Joins a folding drone arm to the body. Datum: arm axis above the hinge pin; x outward, z up, mm.
- Sits between decks at z ±20, the upper one 2 thick; both end at x −8. M4 screws from both sides at x −15 and −39, y ±18; two 3 mm dowels below at x −27, y ±18.
- The arm's tongue is 26 wide, from z −20 to 11, and ends at x −8. It carries a 1 mm flange on one flank and a 1.5 mm washer on the other. The arm's shoulder stands at x 12, and the arm folds 90° down.
- Pin: z −12, 6 mm, with a 9 mm head that slides in one side.
- Lock screw: M8, upright at x 0, held from shaking loose by an M3 set screw.
- Leads with a 16 x 8.4 plug pass inward, in a 20 mm bush.
- Thrust: 44 N m upward.
- 160 a year, outdoors.

Thrust turns the tongue about the pin and presses its end inward. At the tongue's top, 23 mm above the pin, that is 44 / 0.023 = 1.9 kN, so the fork's floor at x −8 is a machined stop face with an 8 mm web behind it.

The fork is 29 mm wide: tongue, flange and washer take 28.5. That leaves cheeks of 7.5 mm in a 44 mm block. The front lower edge is rounded to 8 mm about the pin, so the arm's shoulder, 12 mm from the pin, swings past with 4 mm to spare.

Over the fork, the nose rises flush with the upper deck. This gives the M8 thread 8.5 mm, almost seven turns, and room for the set screw from the front.

A 20 mm bore passes the leads into a 28 mm wide hollow, with a 16 mm window in each side. The block is milled from 6061 bar, and both pin bores are reamed in line.

CAD program (build123d, mm):

```python
"""Root block."""

from build123d import *

PLATE_T = 2
DECK_GAP = 40
LEAD_IN = 0.5
DOWEL_SEAT = 2.98
DOWEL_DRILL = 6
BLOCK_W, BLOCK_BACK, BLOCK_WEB, BLOCK_WINDOW, BLOCK_WAY, HOLLOW_W = 44, 44, 8, 16, 20, 28
STOP = 8  # from the pin to the stop face, the fork's nose and the tongue's underside
PIN_D = 6
PIN_DROP = 12
PIN_HEAD_D = 9
FORK_W, FORK_TOP, FORK_R, POCKET_R = 29, 13.5, 3.2, 6.5
BLOCK_SCREWS, BLOCK_DOWELS = ([(x, y) for x in xs for y in (-18, 18)] for xs in ((-15, -39), (-27,)))
BLOCK_DRILL = 12
NOSE_TOP, NOSE_STEP = DECK_GAP / 2 + PLATE_T, 0.3 - STOP  # the nose stands flush with the upper plate, for the lock's thread
LOCK_M = 8
DRAG_M = 3
DRAG_Z = 18
UP = (Align.CENTER, Align.CENTER, Align.MIN)


def outline(*corners):
    """A face through corners (x, y) or (x, y, radius)."""
    with BuildSketch() as sketch:
        with BuildLine():
            FilletPolyline(*[c[:2] for c in corners], radius=[c[2] if len(c) > 2 else 0 for c in corners], close=True)
        make_face()
    face = sketch.face()
    return face if face.normal_at().Z > 0 else -face


def facing(at, normal):
    return Location(Plane(at, z_dir=normal))


def bore(d, depth, lead=LEAD_IN):
    """The room of a flat-bottomed bore below z = 0, with its lead-in."""
    side = Wire.make_polygon([(0, 0, 0), (d / 2 + lead, 0, 0), (d / 2, 0, -lead), (d / 2, 0, -depth), (0, 0, -depth)])
    return Solid.revolve(Face(side), 360, Axis.Z)


def drilled(d, depth):
    """The room of a blind hole below z = 0 that ends in the drill's point."""
    side = Wire.make_polygon([(0, 0, 0), (d / 2, 0, 0), (d / 2, 0, -depth), (0, 0, -depth - 0.3 * d)])
    return Solid.revolve(Face(side), 360, Axis.Z)


WINDOW_X = BLOCK_DOWELS[0][0]


def block_profiles():
    """The block's side, the fork that takes the tongue, and the hollow behind the web; both run out past the block."""
    h, w, v, web, out = DECK_GAP / 2, FORK_W / 2, HOLLOW_W / 2, -STOP - BLOCK_WEB, 8
    side = outline((-BLOCK_BACK, -h), (STOP, -h, STOP), (STOP, NOSE_TOP, 2), (-BLOCK_BACK, NOSE_TOP))
    fork = outline((-w, -h - out), (w, -h - out), (w, FORK_TOP, FORK_R), (-w, FORK_TOP, FORK_R))
    hollow = outline((-BLOCK_BACK - out, -v), (web, -v, POCKET_R), (web, v, POCKET_R), (-BLOCK_BACK - out, v))
    return Plane.XZ * side, Plane.YZ.offset(-STOP) * fork, hollow


h, (side, fork, hollow) = DECK_GAP / 2, block_profiles()
with BuildPart() as block:
    extrude(side, amount=BLOCK_W / 2, both=True)
    with Locations((NOSE_STEP, 0, h)):
        Box(BLOCK_BACK, BLOCK_W, PLATE_T, align=(Align.MAX, Align.CENTER, Align.MIN), mode=Mode.SUBTRACT)  # seat of the upper plate
    extrude(fork, amount=2 * STOP, mode=Mode.SUBTRACT)  # its floor is the stop face
    extrude(hollow, amount=h, both=True, mode=Mode.SUBTRACT)
    with Locations(facing((-STOP, 0, 0), (1, 0, 0))):
        add(bore(BLOCK_WAY, BLOCK_WEB + POCKET_R), mode=Mode.SUBTRACT)  # way for the leads
    for s, d in ((1, PIN_HEAD_D), (-1, PIN_D)):
        with Locations(facing((0, s * BLOCK_W / 2, -PIN_DROP), (0, s, 0))):
            add(bore(d, BLOCK_W / 2), mode=Mode.SUBTRACT)
    with Locations(facing((WINDOW_X, 0, 0), (0, 1, 0))):
        Hole(BLOCK_WINDOW / 2)
    with Locations(*[facing((x, y, s * h), (0, 0, s)) for x, y in BLOCK_SCREWS for s in (-1, 1)]):
        add(drilled(4, BLOCK_DRILL), mode=Mode.SUBTRACT)
    with Locations(*[facing((x, y, -h), (0, 0, -1)) for x, y in BLOCK_DOWELS]):
        add(drilled(DOWEL_SEAT, DOWEL_DRILL), mode=Mode.SUBTRACT)
    with Locations((0, 0, FORK_TOP)):
        Cylinder(LOCK_M / 2, NOSE_TOP - FORK_TOP, align=UP, mode=Mode.SUBTRACT)
    with Locations(facing((0, 0, DRAG_Z), (1, 0, 0))):
        Cylinder(DRAG_M / 2, STOP, align=UP, mode=Mode.SUBTRACT)

result = block.part
```
